A plastic carrying handle on an underwater vehicle is held by M5 screws that also pass through a plastic fairing into an aluminium collar, and at two of these screws something must keep the preload of about 2 kN off both plastics. From the top of the handle's foot it is 4.5 mm down to the fairing and 7.3 mm to the collar, over which the fairing has 0.25 mm of play. The two screws stand square to the fairing's skin, and so 2.2° out of square to the collar; the holes in both plastics are 7.2 mm, and the screw's head is 9.5 mm across. Each screw also carries 100 N of lift from the handle, in sea water, where a zinc anode on the collar's bulkhead protects the metal. Twenty of these pieces are needed a year.

Plastic under a tight screw creeps until the screw is loose, so the preload needs a metal path from the head to the collar. I turn a flanged sleeve from 316 bar in one chucking, part it off, tumble and passivate it; by itself 316 would pit in the tight gaps round the sleeve in sea water, but the zinc anode protects it through the screw.

The body is 7 mm outside and 5.3 mm inside, so it passes the 7.2 mm holes and clears the screw. Its section is 16.4 mm², and 2 kN gives 122 MPa. The chamfer leaves 12.15 mm² at the lower end, which makes 165 MPa there if the end lies flat; 316 yields at about 205 MPa and the collar's aluminium at about 240 MPa.

Below the flange it is 7.4 mm long, about 0.1 mm short of its seat, a flat sunk 0.2 mm into the collar. The screw should therefore draw the fairing down into its play and nip the handle lightly before the sleeve lands and takes the rest. On the collar's bare round a sleeve doesn't land flat: 2.2° is 0.25 mm across its end, so one edge touches at once, and the preload beds that edge into the aluminium and slackens. I therefore ask the bulkhead's designer for a flat of 8 mm at each of the two screws, spot-faced square to the screw and 0.2 mm deep at the middle; the tilt takes 0.15 mm of that depth at the flat's rim, so the flat is whole. The sleeve fits only a collar with these flats: without them it is about 0.1 mm too long, and leaves the handle loose. The flange is 11 mm wide and 1 mm thick; it spreads the 100 N of lift over 54 mm² of plastic, under 2 MPa. A small chamfer leads the lower end into the holes.

The model, in build123d:

```python
"""Long handle sleeve."""

from functools import cache
from typing import NamedTuple
from build123d import *

HANDLE_FOOT_T = 4.5
SLEEVE_D = 7
SLEEVE_BORE = 5.3
SLEEVE_FLANGE = (11, 1)
FAIRING_WALL = 3
FAIRING_PLAY = 0.2
UNDER = FAIRING_WALL + FAIRING_PLAY


class Turned(NamedTuple):
    """Outside and bore as (along, radius) from end to end; a third number makes that stretch an arc.
    Grooves are (from, to, root radius); those in the bore have a fourth entry, the bore's radius."""

    outside: list
    inside: list = []
    grooves: list = []
    axis: str = "X"

    def shifted(self, origin):
        move = lambda line: [(p[0] - origin, *p[1:]) for p in line]
        return Turned(move(self.outside), move(self.inside), [(a - origin, b - origin, *r) for a, b, *r in self.grooves], self.axis)


def half_section(form):
    """The face that, revolved, gives a turned form."""
    inside = form.inside or [(form.outside[0][0], 0), (form.outside[-1][0], 0)]
    with BuildSketch() as sketch:
        with BuildLine():
            for a, b in zip(form.outside, form.outside[1:]):
                if len(b) > 2:
                    RadiusArc(a[:2], b[:2], b[2])
                else:
                    Line(a[:2], b[:2])
            Polyline(form.outside[-1][:2], *inside[::-1], form.outside[0][:2])
        make_face()
        for start, end, root, *bore in form.grooves:
            with Locations((start, root)):
                Rectangle(end - start, root - bore[0] + 0.5 if bore else 6, align=(Align.MIN, Align.MAX if bore else Align.MIN), mode=Mode.SUBTRACT)
    return (Plane.XY if form.axis == "X" else Plane.ZX).from_local_coords(sketch.sketch)


def cutters(holes):
    """The room that each hole takes."""
    rooms = []
    for h in holes:
        r, mouth = h.d / 2, max(h.thread, h.d) / 2
        line = [(h.sink / 2 + 0.5, 0.5), (mouth, mouth - h.sink / 2)] if h.sink else [(mouth, 0.5)]
        line += [(mouth, -h.tapped), (r, -h.tapped)] if h.thread else []
        line += [(r, -h.depth), (0, -h.depth - (0 if h.flat else 0.6 * r)), (0, 0.5)]
        rooms.append(h.at * Solid.revolve(Face(Wire.make_polygon([(x, 0, z) for x, z in line])), 360, Axis.Z))
    return rooms


def turned(form, holes=()):
    """A piece that is turned, and then drilled."""
    with BuildPart() as part:
        revolve(half_section(form), Axis.X if form.axis == "X" else Axis.Z)
        if holes:
            add(cutters(holes), mode=Mode.SUBTRACT)
    return part.part


def flanged_sleeve(length):
    flange_d, flange_t = SLEEVE_FLANGE
    return Turned([(-length, SLEEVE_D / 2 - 0.2), (0.2 - length, SLEEVE_D / 2), (0, SLEEVE_D / 2), (0, flange_d / 2), (flange_t, flange_d / 2)],
                  [(-length, SLEEVE_BORE / 2), (flange_t, SLEEVE_BORE / 2)], axis="Z")


HANDLE_SLEEVE, FAIRING_SLEEVE, TAIL_SLEEVE = (flanged_sleeve(HANDLE_FOOT_T + under_foot) for under_foot in (0, 2.9, UNDER))


@cache
def make_long_handle_sleeve():
    """Reaches through the nose fairing too, down to a flat spot-faced 0.2 deep in the bulkhead's collar"""
    return turned(FAIRING_SLEEVE)


result = make_long_handle_sleeve()
```
